Job: close the rear end of a washing lance and hold the water inlet in its middle. The lance is a tube, 25 mm outside and 23.8 mm inside.

The steel inlet is already welded to a long pipe with a fitting at its far end, so nothing can be threaded over it endways. Positions are in mm forward of the tube's rear end:

- -10 to -2: 19 across, with two flats 17 apart
- -2 to 5: 10 across
- 5 to 11: a collar, 19 across
- 11 to 16: 10 across, then the 6 mm pipe

The jet's recoil pulls the inlet rearward with 38.5 N. The inlet must not turn by itself. When the hose nut is tightened, a second spanner holds the flats, and needs them free behind -4. The pipe, with this piece on it, slides into the tube from behind. Wet, -20 to 50 °C; 100 a year.

Since the inlet has a wide part on both sides of its neck, the plug has to go on sideways. I give it a keyhole section: a 10.4 mm bore for the neck and a 19.4 mm bore for the collar, both open to one side. Once the plug is in the tube, it can't come off the inlet. By itself, though, the keyhole doesn't hold the inlet in the middle: the inlet can slide 2.4 mm into the opening before its collar meets the tube, and the slot through the flange leaves the tube's end open. So a second PA12 piece, the filler, is glued into the neck's slot once the inlet is in: 10 mm wide, from -2 to 4.8 mm, and reaching from 5.2 mm off the axis to the plug's own outside. It leaves the neck 0.2 mm of play all round.

The web between the two wide parts runs from -2 to 4.8 mm. It catches the inlet both ways, with 0.2 mm of play, and takes the recoil on the collar's rear face.

A groove 17.3 mm wide and 2 mm deep across the rear face fits the flats and stops the inlet from turning. The flats stay free behind -4 mm for the second spanner.

A 25 mm flange stops against the tube's end. The spigot is 23.4 mm across and 14 mm long, with 0.4 mm of play for adhesive. About 770 mm² of bond, without the filler's, carries 38.5 N, or 0.05 MPa.

Such undercuts print easily in PA12, without a tool. The filler is printed beside the plug, on a runner 1.5 mm square that is cut flush at both ends before fitting. Printed in its place, it would fuse across the 0.2 mm gaps.

The model, in CadQuery:

```python
"""Lance end plug. Slides sideways onto the inlet's neck, and keeps it from turning by its flats. A second spanner takes the hose nut's torque. A filler closes the neck's slot."""

import cadquery as cq

SEAT_PLAY = 0.4  # on the diameter of bonded seats in nylon
TUBE_WALL = 0.6
LANCE_D = 25
STEM_D = 10
PLUG_FLANGE = 2
PLUG_KEY = 2
PLUG_L = 14
INLET_COLLAR = (5, 11)
FITTING_D = 19
FLATS = 17
FILLER_ASIDE, RUNNER = 20, 1.5  # the filler is printed this far aside, on a square runner
LANCE_SPIGOT = LANCE_D - 2 * TUBE_WALL - SEAT_PLAY


def side_slot(d, low, high):
    """A round seat along z, open towards +y."""
    return (
        cq.Workplane("XY", origin=(0, 0, low))
        .moveTo(-d / 2, LANCE_D)
        .lineTo(-d / 2, 0)
        .threePointArc((0, -d / 2), (d / 2, 0))
        .lineTo(d / 2, LANCE_D)
        .close()
        .extrude(high - low)
    )


rear = -PLUG_FLANGE - PLUG_KEY
plug = (
    cq.Workplane("XY", origin=(0, 0, rear))
    .circle(LANCE_D / 2)
    .extrude(-rear)
    .faces("<Z")
    .edges()
    .chamfer(0.5)
)
spigot = cq.Workplane("XY").circle(LANCE_SPIGOT / 2).extrude(PLUG_L).faces(">Z").edges().chamfer(0.5)
plug = plug.union(spigot)
for d, low in ((STEM_D + SEAT_PLAY, rear), (FITTING_D + SEAT_PLAY, INLET_COLLAR[0] - 0.2)):
    plug = plug.cut(side_slot(d, low, PLUG_L))
plug = plug.cut(cq.Workplane("XY", origin=(0, 0, rear)).rect(FLATS + 0.3, 2 * LANCE_D).extrude(PLUG_KEY))

# glued into the neck's slot once the inlet is in
filler_top = INLET_COLLAR[0] - 0.2
filler = (
    cq.Workplane("XY", origin=(0, 0, -PLUG_FLANGE))
    .circle(LANCE_D / 2)
    .extrude(PLUG_FLANGE)
    .union(cq.Workplane("XY").circle(LANCE_SPIGOT / 2).extrude(filler_top))
    .intersect(
        cq.Workplane("XY", origin=(0, (STEM_D + SEAT_PLAY) / 2, -PLUG_FLANGE))
        .box(STEM_D, LANCE_D, filler_top + PLUG_FLANGE, centered=(True, False, False))
    )
)

# the runner is cut flush at both ends before fitting
runner = cq.Workplane("XY", origin=(9, 7, -PLUG_FLANGE / 2)).box(
    FILLER_ASIDE - STEM_D / 2 + 1 - 9, RUNNER, RUNNER, centered=(False, True, True)
)

result = plug.union(runner).union(filler.translate((FILLER_ASIDE, 0, 0)))
```
